Line slips off a fishing reel under control because a friction ring is squeezed between the spool and a steel plate. Please design that ring. It stays with the spool, in a recess 65.2 mm in diameter, whose flat floor runs inward to 43 mm. The plate's flat face covers diameters 42 to 63 mm.

With the drag off, floor and plate stand as little as 1.3 mm apart, and 0.3 mm of that must stay open so that the spool runs free. With the drag full on, the clamp force is 1,370 N, and the ring should pass at least 4.5 Nm before it slips. It must slip smoothly, warm up without softening, and survive some salt spray. 3,000 a year, plus spares.

The gap settles the thickness: 1.3 less 0.3 leaves 1 mm. I cut the ring from 1 mm phenolic laminate, which does not soften with heat and comes as flat sheet. A laser cuts the plain outline without a tool.

For a given clamp force, torque grows with radius, so the friction face belongs as far out as the plate allows. The outside is 64.8 mm, 0.2 mm clear of the recess all round, and reaches past the plate's edge. The bore is 50 mm. Contact then runs from 50 to 63 mm, with an effective radius of 28.4 mm; a ring that filled the floor inward to 43 mm would have 26.8 mm.

At an assumed friction of 0.12 the torque is 0.12 × 1,370 × 28.4 = 4.7 Nm, to be tested. Pressure is 1,370 / 1,154 mm² = 1.2 MPa. The ring has no holes or tabs: it is bonded to the spool.

The part in CadQuery (millimetres):

```python
"""Drag washer."""

import cadquery as cq

WASHER_T = 1
WASHER_D = (50, 64.8)

bore, outside = WASHER_D

result = cq.Workplane("XY").circle(outside / 2).circle(bore / 2).extrude(WASHER_T)
```
